The drive axle of a glass lifter bolts up against two seats, each on the inner face of a side plate 307 mm from the machine's middle and stiffened from above by a 10 mm upright gusset that runs inward across its centre. The axle's flat pad is 140 mm long fore and aft and 90 mm wide, is centred 252 mm from the middle with its top 280 mm above the ground, and has four M12 threads, 26 mm deep, at ±50 mm lengthways and ±25 mm across. If the wheels of one side carry the whole 21 kN axle load, that seat is pushed up with 33 kN and the other pulled down with 12 kN, and each also reacts 500 N·m of drive torque; we need 300 a year.

The upward load passes from the axle pad straight through the plate into the gusset. The downward pull is what bends the seat, because it hangs on the bolts to either side.

One pair of bolts then takes 6 kN of pull and 5 kN from the drive torque, 45 mm from the gusset's face. In a plate 110 mm wide and 15 mm thick that makes 11,000 × 45 / 4,125 = 120 MPa. S355 carries this with a margin of nearly three.

The seat is 150 × 110 mm. It reaches from the side plate to 10 mm beyond the pad, and 5 mm past it at each end. The four holes are 13.5 mm, so M12 bolts still enter after the welds have pulled the seats slightly. It is a plain laser-cut blank without bends, and the same piece fits left and right.

The part in FreeCAD (millimetres):

```python
"""Axle seat."""

import FreeCAD as App
import Part
from FreeCAD import Vector

CLEAR = {3: 3.4, 4: 4.5, 5: 5.5, 6: 6.6, 8: 9, 10: 11, 12: 13.5, 16: 17.5}
BODY_HALF = 317
PLATE = 10
INSIDE = BODY_HALF - PLATE
AXLE_SEAT_Y = 252
AXLE_SEAT_T = 15
AXLE_BOLTS = [(x, y) for x in (-50, 50) for y in (-25, 25)]


def holes(d, points, depth):
    return [Part.makeCylinder(d / 2, depth, Vector(x, y, 0)) for x, y in points]


width = 2 * (INSIDE - AXLE_SEAT_Y)
plate = Part.makeBox(150, width, AXLE_SEAT_T, Vector(-75, -width / 2, 0))
plate = plate.cut(holes(CLEAR[12], AXLE_BOLTS, AXLE_SEAT_T))

result = plate
Part.show(result)
```
